Top panel of a hand-held radio control, carrying all its controls.

- Datum: the panel's middle; x across, y away from the user.
- The bought housing has a recess 176 x 114 mm with 14 mm corners. Its ledge surrounds an opening of 156 x 94 mm with 20 mm corners.
- Screw holes for 2.9 mm tapping screws at x = ±79, y = ±48.
- Controls, by bush size: two levers 22 mm (flange 32 mm; knob 16 mm wide and 36 mm up, tilting 25° toward and away from the user), an emergency stop 22 mm (head 30 mm), a push button 16 mm, seven toggles 6 mm, two lamps 8 mm and a charging jack 8 mm.
- A thumb on each lever; the stop must be hit without touching a lever.
- Load: a 100 N slap on the stop.
- Used with gloves, in dust and drips.
- 200 a year.

Fourteen fittings and four screws make this a plate full of holes, which laser cutting does in one pass at 200 a year. It is 174 x 112 mm with 13 mm corners, 1 mm clear of the recess all round.

The levers sit at x = ±57, under the thumbs. The stop is at (42, 23), 40 mm from the nearer lever. With that lever pushed fully forward, only about 4 mm stays free between its knob and the stop's head, which is to be tried in gloves. Five toggles stand in a row along the near edge at 14 mm pitch; the other two, with the lamps, push button and jack, fill the space between and beyond the levers.

The slap on the stop sets the thickness. Taking a 60 mm strip, less the 22.3 mm hole, across the 94 mm opening and to the middle of the gasket on each side, 103 mm in all, 2 mm sheet sees 2.58 N m on 25 mm³, or 103 MPa. 5052-H32 yields at about 190 MPa, and it is light in the hand.

The panel is tumbled and powder coated.

Laid dry on the ledge, the panel would let water run down the 1 mm gap and under its edge into the housing. So a gasket of soft closed-cell foam, 2 mm thick and 9 mm wide, is stuck to its underside, cut to the panel's outline, the opening and the screw holes. Squeezed by a quarter, such foam pushes back with about 25 kPa, or 36 N along each long side, which bows the sheet some 0.7 mm between its corner screws. Foam of 1 mm, pressed to half at the screws, would lie loose in the middle; 2 mm keeps about 0.3 mm of squeeze there. Screws 9.5 mm long still hold 6.5 mm deep in the housing.

Water would also get in through the levers, the toggles and the jack. These are asked for in sealed kinds with the same bushes: levers with a rubber gaiter, toggles sealed round their own levers, a jack with a rubber cap, and every fitting with a rubber ring against the panel.

The part in FreeCAD (millimetres):

```python
"""Transmitter panel."""

import FreeCAD as App
import Part
from FreeCAD import Vector

CLEAR = {3: 3.4, 4: 4.5, 5: 5.5, 6: 6.6, 8: 9, 10: 11, 12: 13.5}  # clearance holes by screw size
PANEL_HOLE = 22.3
PANEL = (174, 112, 2, 13)  # a 2 mm foam gasket is stuck under its edge
PANEL_SCREWS = (158, 96)
STICKS, STICK_HOLE = [(-57, -14), (57, -14)], 22.3
REMOTE_STOP, REMOTE_START, START_HOLE = (42, 23), (-10, 5), 16.2
TOGGLES, TOGGLE_HOLE = [*[(x, -37) for x in range(-28, 29, 14)], (-42, 16), (-23, 34)], 6.2
PILOT_LAMPS, PILOT_LAMP_HOLE = [(22, -4), (5, 34)], 8.2
JACK_AT, JACK_HOLE = (-58, 36), 8.2  # charges the cell pack

length, width, thickness, corner = PANEL
panel = Part.makeBox(length, width, thickness, Vector(-length / 2, -width / 2, 0))
panel = panel.makeFillet(corner, [e for e in panel.Edges if abs(e.Length - thickness) < 1e-6])

screws = [(x * PANEL_SCREWS[0] / 2, y * PANEL_SCREWS[1] / 2) for x in (-1, 1) for y in (-1, 1)]
holes = []
for spots, d in (
    (screws, CLEAR[3]),
    (STICKS, STICK_HOLE),
    ([REMOTE_STOP], PANEL_HOLE),
    ([REMOTE_START], START_HOLE),
    (TOGGLES, TOGGLE_HOLE),
    (PILOT_LAMPS, PILOT_LAMP_HOLE),
    ([JACK_AT], JACK_HOLE),
):
    for x, y in spots:
        holes.append(Part.makeCylinder(d / 2, thickness + 2, Vector(x, y, -1)))

result = panel.cut(holes)
Part.show(result)
```
